Six identical trainers give a walking toy its grip on a table top, which makes 600,000 a year. A child pushes each one on to a leg that ends in a flat tenon, 1.7 mm across the toy and 2.9 mm fore and aft, with barbs 0.25 mm proud on its two broad faces. The tenon ends 2.0 mm above the ground, and the shoe has to stay on while walking. Measured from the tenon's middle, the neighbouring shoes leave room for 7.8 mm toward the toe and 3.2 mm toward the heel. The toy weighs up to 65 g, and one foot may have to bear 5 N when a child leans on it. It should look like a laced sports shoe and fit left and right alike.

Grip and a push fit both call for something soft, so the shoe is moulded in TPE. It is the same on both sides of its middle line, so one mould serves all six feet.

The socket is 0.25 mm smaller than the tenon each way. The rubber stretches over it and closes behind the barbs, so no glue is needed. It stops 2 mm above the ground, where the tenon's end stands on solid material and passes the 5 N straight down.

The sole is 9.5 mm long, 7 mm of it toward the toe, which keeps it inside the room between the feet. It is 6.7 mm wide. Cross grooves about 0.4 mm deep give the tread edges that bite in the walking direction.

Laces, tongue and welt are part of the moulding. The laces undercut the mould slightly, but the soft shoe strips off them.

The part in build123d (millimetres):

```python
"""Shoe."""

import functools
from build123d import *

sole_z = -27
tenon_t = 1.7
tenon_w = 2.9
tenon_z = -25
shoe_press = 0.25
shoe_rows = [(2, -6.5, 2.25, 6), (3, -6.2, 2.25, 5.8), (3.9, -4.9, 2.25, 5.3), (4.9, -3.6, 2.2, 4.7), (6, -2.8, 2.2, 4.2)]
sole_toe, sole_heel, sole_w, sole_t, treads = -7, 2.5, 6.7, 1.2, 6
laces = [(-3.4, 2.9, 2), (-2.4, 3.6, 1.9), (-1.6, 4.4, 1.8), (-1, 5.2, 1.8)]  # middle y and z, radius


def shoe_outline(toe, heel, width):
    return Wire([Edge.make_spline([Vector(width / 2 * x, toe + (heel - toe) * y) for x, y in ((0, 1), (-0.72, 0.92), (-0.92, 0.68), (-1, 0.36), (-0.74, 0.1), (0, 0), (0.74, 0.1), (1, 0.36), (0.92, 0.68), (0.72, 0.92))], periodic=True, parameters=list(range(11)))])


@functools.cache
def make_shoe():
    collar = shoe_rows[-1][0]
    with BuildPart() as shoe:
        extrude(Face(shoe_outline(sole_toe, sole_heel, sole_w)), amount=sole_t, dir=(0, 0, 1))
        extrude(Face(shoe_outline(sole_toe + 0.25, sole_heel - 0.15, sole_w - 0.35)), amount=shoe_rows[0][0], dir=(0, 0, 1))  # welt
        add(Solid.make_loft([Pos(0, 0, z) * shoe_outline(*sizes) for z, *sizes in shoe_rows]))
        with BuildSketch(Plane.XZ.offset(shoe_rows[-1][1] * -1 - 1.3)):  # tongue
            with Locations((0, collar - 0.4)):
                RectangleRounded(3.2, 3.4, 1.2)
        extrude(amount=1.1)
        for y, z, r in laces:
            with Locations((0, y, z)):
                Torus(r, 0.35, major_angle=180, rotation=(-20, 0, 180), align=None)
        with Locations(*[(0, sole_toe + (sole_heel - sole_toe) * (k + 1) / treads, 0) for k in range(treads)]):
            Box(2 * sole_w, 0.6, 0.6, rotation=(45, 0, 0), mode=Mode.SUBTRACT)
        with BuildSketch(Plane.XY.offset(tenon_z - sole_z)):  # socket, tight on the leg's tenon
            RectangleRounded(tenon_t - shoe_press, tenon_w - shoe_press, 0.3)
        extrude(amount=collar, mode=Mode.SUBTRACT)
    return shoe.part


result = make_shoe()
```
